A long hydraulic ram stands beside each mast upright, fixed only at its foot. Near the top, something must keep its barrel from bowing away.

The barrel is 45 mm across. Its axis runs 25 mm outside the upright's flat face, which is 100 mm wide and centred on it. Along the edge toward the forks, a welded post stands 21.5 mm proud of that face. The upright has four M5 threads there, 40 mm either side of the axis and 10 mm above and below mid-height, with room for 5 mm of screw.

The ram pushes 16.9 kN along its axis; take 3 % of that, 500 N, as side load. The barrel must be free to stretch lengthwise, and it must be possible to remove the ram without taking the mast apart. Indoors, 200 a year.

A bent strap over the barrel, screwed to the upright on both sides, holds it and comes off with four screws. It is 3 mm S235, laser-cut, bent four times and powder coated.

The crown and the two sloping flanks touch the barrel's outline on three sides, with about 0.2 mm of play. That stops it bowing outward or sideways but lets it slide as it stretches. Flat facets do this as well as a rolled curve and need only a press brake.

The side load pulls each foot with 250 N, 10 mm from its bend. Across the 40 mm height, less two screw holes, the bending is below 60 MPa. The feet end 48 mm from the axis, just inside the upright's edges. That leaves 2 mm to the post, so the post's weld must skip the strap's height in that corner, or the foot would ride on the bead. Holes of 5.5 mm allow for the bends' tolerance. Their edges lie only 2.6 mm from the start of a bend, which would pull them oval: the laser cuts 3 mm pilots, and they are drilled to 5.5 mm after bending.

The model, in build123d:

```python
"""Top strap."""

from math import acos, sin, tan
from build123d import *

SIDES = (1, -1)
PLUS_Y = (0, 1, 0)
CUT = Mode.SUBTRACT
CLEAR = {3: 3.4, 4: 4.5, 5: 5.5, 6: 6.6, 8: 9, 10: 11, 12: 13.5, 16: 17.5}
PROFILE_W = 100
OUTER_Y = 352
RAM_Y = 377
RAM_D = 45
STRAP_T = 3
STRAP_PITCH = 80
STRAPS = ((1740, 40), (1374, 116))


def shape(*corners):
    """The face inside corners (x, y) or (x, y, radius)."""
    points, edges, ends = [Vector(c[0], c[1]) for c in corners], [], []
    for k, corner in enumerate(corners):
        p = points[k]
        back, on = (points[k - 1] - p).normalized(), (points[(k + 1) % len(points)] - p).normalized()
        radius, half = corner[2] if len(corner) > 2 else 0, acos(max(-1, min(1, back.dot(on)))) / 2
        ends.append((p + back * (radius / tan(half)), p + on * (radius / tan(half))))
        if radius:
            edges.append(Edge.make_three_point_arc(ends[k][0], p + (back + on).normalized() * (radius / sin(half) - radius), ends[k][1]))
    edges += [Edge.make_line(ends[k - 1][1], ends[k][0]) for k in range(len(ends)) if (ends[k - 1][1] - ends[k][0]).length > 1e-6]
    face = Face(Wire.combine(edges)[0])
    return face if face.normal_at().Z > 0 else -face


def outline(*corners, mode=Mode.ADD):
    add(shape(*corners), mode=mode)


def strip(t, r, *corners):
    """The section of a bent strip: its material lies left of the corners, r is the inside radius unless a corner has its own."""
    points, near, far = [Vector(c[0], c[1]) for c in corners], [], []
    ways = [(b - a).normalized() for a, b in zip(points, points[1:])]
    for k, p in enumerate(points):
        into, out = ways[max(k - 1, 0)], ways[min(k, len(ways) - 1)]
        q = p + Vector(0, 0, 1).cross(into + out) * (t / (1 + into.dot(out)))
        inner, turn = corners[k][2] if len(corners[k]) > 2 else r, into.cross(out).Z
        radii = (0, 0) if abs(turn) < 1e-9 else (inner + t, inner) if turn > 0 else (inner, inner + t)
        near.append((p.X, p.Y, radii[0]))
        far.append((q.X, q.Y, radii[1]))
    outline(*near, *far[::-1])


def rod(d, at, way, length, mode=Mode.ADD):
    add(Solid.make_cylinder(d / 2, length, Plane(at, z_dir=way)), mode=mode)


def bore(d, at, way, length):
    rod(d, at, way, length, CUT)


def strap_holes(height):
    return [(s * STRAP_PITCH / 2, v) for s in SIDES for v in ((-10, 10) if height < 60 else (-30, 30))]


RAM_OUT = RAM_Y - OUTER_Y + RAM_D / 2 + 0.2
STRAP_FOOT = 30
STRAP_CROWN = 17.6
height = STRAPS[0][1]
notch = 0

w, flank = PROFILE_W / 2 - 2, (STRAP_FOOT + STRAP_CROWN) / 2
crown = [(-STRAP_CROWN, RAM_OUT), (STRAP_CROWN, RAM_OUT)]
with BuildPart() as part:
    with BuildSketch():
        strip(STRAP_T, 3, (-w, 0), (-STRAP_FOOT, 0), *crown, (STRAP_FOOT, 0), (w, 0))
    extrude(amount=height / 2 - notch, both=True)
    if notch:
        with BuildSketch():
            strip(STRAP_T, 3, (-flank, RAM_OUT / 2), *crown, (flank, RAM_OUT / 2))
        extrude(amount=height / 2, both=True)
    for x, z in strap_holes(height):
        bore(CLEAR[5], (x, 0, z), PLUS_Y, STRAP_T)

result = part.part
```
